In a micro servo's gear train this part turns loose on a fixed 0.5 mm steel pin, takes the drive from the motor's pinion and passes it on at 3.7:1 in each mesh. With heights from its underside, which runs on a 1.1 mm collar, the driving pinion (10 teeth, module 0.12, 20°, shift +0.6, tip 1.56 mm) reaches up to 0.7 mm, and the driven wheel (37 teeth, same module, shift -0.6, tip 4.58 mm) lies from 0.85 to 1.4 mm; both are 2.82 mm from the pin, on nearly opposite sides. Another gear on the pin rests on its top at 1.7 mm, the room round it has a 2.4 mm radius, and it sees 11,400 rpm or 0.26 mN m; make 300,000 a year.

A wheel and a pinion in one acetal moulding need no joint between them. The wheel has 37 teeth and a 0.55 mm face; the pinion has 10 and runs on up to 1.7 mm to carry the next gear.

At 0.26 mN m the pinion passes on 0.43 N. On one tooth's tip that is about 20 MPa at the root, well inside acetal's 65 MPa.

The bore is 0.52 mm, for 0.02 mm of running play, and leaves 0.25 mm of wall under the pinion's teeth. A web 2.9 mm across thickens the middle to 0.7 mm, 0.15 mm below the driven wheel.

Teeth and the straight bore pin lie in the same mould half, so they run true to each other. The gate sits underneath in a well 0.12 mm deep, outside the collar, so its scar can't rub.

The model, in build123d:

```python
"""First gear."""

import math
from build123d import *

DECK = 10.8
FAST_STAGE, LAST_STAGE = (0.12, (10, 0.6, 1.56), (37, -0.6, 4.58)), (0.15, (8, 0.5, 1.62), (29, -0.18, 4.6))
STAGES = [FAST_STAGE, FAST_STAGE, FAST_STAGE, LAST_STAGE]
CENTRES = 2.82  # of every stage
PRESSURE_ANGLE, BACKLASH, ROOT_CLEARANCE = 20, 0.012, 0.015
ROOT_FILLET = 0.3  # in modules
FACES = [0.55, 0.55, 0.75, 1.35]
WEB_D, WEB_THICK = 2.9, 0.7  # outside its web a light wheel is thinner, and clears the gate scar of the wheel above
WHEEL_GAP = 0.15
COLLAR_HIGH = 0.1
BORE_CHAMFER = 0.04
THICKNESSES = [WEB_THICK, WEB_THICK, FACES[2]]
LEVELS = [DECK + COLLAR_HIGH + sum(THICKNESSES[:k]) + k * WHEEL_GAP for k in range(4)]  # undersides of the wheels
PIN_D = 0.5
RUNNING_PLAY = 0.02
GATES = [(0.85, 0.4), (0.85, 0.4), (1.1, 0.5)]  # the compound gears' gates, radius and diameter: the first is this gear's, and lies outside the collar
GATE_RIM = 0.1
GATE_SINK = 0.12
UP = (Align.CENTER, Align.CENTER, Align.MIN)


def polar(radius, degrees):
    return radius * math.cos(math.radians(degrees)), radius * math.sin(math.radians(degrees))


def involute_teeth(module, gear, mate):
    """A spur gear's outline with a tooth on +x."""
    teeth, shift, tip_d = gear
    pressure = math.radians(PRESSURE_ANGLE)
    base_r, tip_r, root_r = module * teeth / 2 * math.cos(pressure), tip_d / 2, CENTRES - mate[2] / 2 - ROOT_CLEARANCE

    def half_tooth(radius):
        roll = math.acos(base_r / radius)
        at_pitch = (math.pi / 2 + 2 * shift * math.tan(pressure) - BACKLASH / 2 / module) / teeth
        return math.degrees(at_pitch + math.tan(pressure) - pressure - math.tan(roll) + roll)

    foot, step = half_tooth(base_r), 360 / teeth
    with BuildLine() as pitch:  # a tooth and the gap after it
        for side in (-1, 1):
            ThreePointArc(*[polar(r, side * half_tooth(r)) for r in (base_r, (base_r + tip_r) / 2, tip_r)])
        Line(polar(tip_r, -half_tooth(tip_r)), polar(tip_r, half_tooth(tip_r)))
        FilletPolyline(polar(base_r, foot), polar(root_r, foot), polar(root_r, step - foot), polar(base_r, step - foot), radius=ROOT_FILLET * module)
    with BuildSketch() as outline:
        make_face([edge.rotate(Axis.Z, k * step) for k in range(teeth) for edge in pitch.edges()])
    return outline.sketch


def pinion_outline(stage):
    module, pinion, wheel = STAGES[stage]
    return involute_teeth(module, pinion, wheel)


def wheel_outline(stage):
    module, pinion, wheel = STAGES[stage]
    return involute_teeth(module, wheel, pinion)


def bore_mouth(bore):
    """The lead-in of a gear's bore, in its underside."""
    with BuildPart() as mouth:
        Cone(bore / 2 + BORE_CHAMFER, bore / 2, BORE_CHAMFER, align=UP)
    return mouth.part


def gate_well(stage):
    radius, d = GATES[stage]
    with BuildPart() as well:
        with Locations((-radius, 0)):
            Cylinder(d / 2 + GATE_RIM, GATE_SINK, align=UP)
    return well.part


stage = 0
top = LEVELS[2]
shaft_d = PIN_D

wheel, pinion, mouth, well = wheel_outline(stage), pinion_outline(stage + 1), bore_mouth(shaft_d + RUNNING_PLAY), gate_well(stage)
with BuildPart() as gear:
    extrude(wheel, amount=FACES[stage], dir=(0, 0, 1))
    Cylinder(WEB_D / 2, WEB_THICK, align=UP)
    extrude(pinion, amount=top - LEVELS[stage], dir=(0, 0, 1))
    Hole((shaft_d + RUNNING_PLAY) / 2)
    add([mouth, well], mode=Mode.SUBTRACT)

result = gear.part
```
